We need a tray for the flight electronics, mounted over the drone's wing joint. Use x aft from the joint's centreline and y from the middle. It sits on four posts, drilled for 2.2 mm tapping screws, at x −6 and 26, y ±26.

On top go the autopilot, 44 by 44 mm and 45 g on a foam pad, centred at x 10, and a servo board, 42 by 52 mm, centred at x 54. The board has M2.5 holes at x 37 and 71, y ±22. Underneath hangs the speed controller, 58 by 28 by 11 mm and 55 g, centred at x 51 in the cooling air and held by a 10 mm wide strap that goes round it and the tray. The loaded tray lifts out through an opening 66 mm wide. It must stand 5 g in flight. Sixty a year.

Everything is flat and light, so a plain plate does the job. I use 1.5 mm phenolic laminate, which doesn't conduct and is routed with all its holes by a 1.5 mm cutter. A laser would char the edges, and char can conduct.

The plate runs from x −11 to 77 and is 60 mm wide, which leaves 3 mm a side in the lift-out opening. Corners have a 4 mm radius. Post holes are 2.4 mm and board holes 2.7 mm. Two slots of 12 by 2.4 mm at y ±14.6 let the strap pass close to the controller's sides.

The rear end overhangs the last posts. At 5 g the controller pulls 2.7 N, 25 mm behind them: 67 N mm. Across the holes 55 mm of width is left, with a section modulus of 21 mm³, so the stress is about 3 MPa. The servo board adds little.

The model, in FreeCAD:

```python
"""Avionics tray."""

import FreeCAD as App
import Part
from FreeCAD import Vector

LAMINATE = 1.5
CLEAR = 2.4
BOARD_HOLE = 2.7
TRAY = (-11, 77, 60)
SERVO_BOARD = (42, 52)
SERVO_BOARD_X = 54
BOARD_EDGE = 4
CONTROLLER, CONTROLLER_X = (58, 28, 11), 51  # under the avionics tray
AVIONICS_SCREWS = (32, 52)
AUTOPILOT_X = 10


def plate(x, y, length, width, radius, thickness):
    """Sheet with rounded corners, centred on (x, y), with its middle plane at Z = 0."""
    corner = Vector(x - length / 2, y - width / 2, -thickness / 2)
    sheet = Part.makeBox(length, width, thickness, corner)
    upright = [e for e in sheet.Edges if e.BoundBox.ZLength > thickness / 2]
    return sheet.makeFillet(radius, upright)


def corners(length, width):
    return [(x * length / 2, y * width / 2) for x in (-1, 1) for y in (-1, 1)]


def tray_holes():
    return [(AUTOPILOT_X + x, y) for x, y in corners(*AVIONICS_SCREWS)]


def board_holes(size, x=0):
    return [(x + dx, dy) for dx, dy in corners(size[0] - 2 * BOARD_EDGE, size[1] - 2 * BOARD_EDGE)]


x0, x1, width = TRAY
tray = plate((x0 + x1) / 2, 0, x1 - x0, width, 4, LAMINATE)

cutters = []
for x, y in tray_holes():
    cutters.append(Part.makeCylinder(CLEAR / 2, 2 * LAMINATE, Vector(x, y, -LAMINATE)))
for x, y in board_holes(SERVO_BOARD, SERVO_BOARD_X):
    cutters.append(Part.makeCylinder(BOARD_HOLE / 2, 2 * LAMINATE, Vector(x, y, -LAMINATE)))
for side in (-1, 1):
    y = side * (CONTROLLER[1] / 2 + 0.6)
    cutters.append(plate(CONTROLLER_X, y, 12, 2.4, 0.8, 2 * LAMINATE))

result = tray.cut(cutters)
Part.show(result)
```
